Inside a padded shin cuff, something stiff has to spread the shin's push from two foam bolsters to a narrow hinged plate. That is this part.

Put the origin on the shin's middle line, at mid height, with x pointing away from the hinge. The bolsters are 38 mm wide and 76 high, centred at x = -26 and +26. The hinged plate ends at x = -10. It has four blind M4 threads at x = -35 and -17, 22 mm above and below the middle. One more M4 screw comes through the plate from the front at x = -18, y = 0. Cloth on 3 mm sleeves lies between plate and core.

The shin pushes with 510 N, shared by both bolsters. Nothing hard may stand out toward the leg, and sweat gets in. 80 a year.

The core overhangs its screws, so it works as a cantilever. The outer bolster passes on 255 N, 43 mm from the screw row at x = -17: 11 N m. A 4 mm plate of 6061 has about 54 mm of full width left between the holes there, which gives 11,000 / (54 × 4² / 6) = 76 MPa, well under its yield.

Its outline is the bolsters' own, 90 x 76 mm, so both are backed to their edges. The corners are rounded to 5 mm for the cloth.

Four screws go in from the shin's side, countersunk flush. The fifth comes from the front, so its hole is threaded. The flat blank is cut by laser, then drilled, tapped and countersunk. Anodising keeps sweat off the metal.

CAD program (build123d, mm):

```python
"""Cuff core."""

from build123d import *

CLEAR = {2.5: 2.9, 3: 3.4, 4: 4.5, 5: 5.5, 6: 6.6}  # clearance holes
CUFF_SCREWS = [(57, -22), (57, 22), (75, -22), (75, 22)]
CUFF_FRONT_SCREW = (74, 0)
CUFF_CORE = (90, 76)
CORE_X = 92
CORE_T = 4


def facing(z, way=1):
    """The plane at a height, seen from above (1) or below (-1); x stays x."""
    return Plane((0, 0, z), x_dir=(1, 0, 0), z_dir=(0, 0, way))


CORE_HOLES = [(x - CORE_X, z) for x, z in (CUFF_FRONT_SCREW, *CUFF_SCREWS)]


def patch(long, wide, thickness, radius=2):
    with BuildPart() as part:
        with BuildSketch():
            RectangleRounded(long, wide, radius)
        extrude(amount=thickness)
    return part.part


with BuildPart() as part:
    add(patch(*CUFF_CORE, CORE_T, 5))
    with Locations(CORE_HOLES[0]):
        Hole(4 / 2)
    with Locations(facing(CORE_T)), Locations(*CORE_HOLES[1:]):
        CounterSinkHole(CLEAR[4] / 2, 1.12 * 4, counter_sink_angle=90)

result = part.part
```
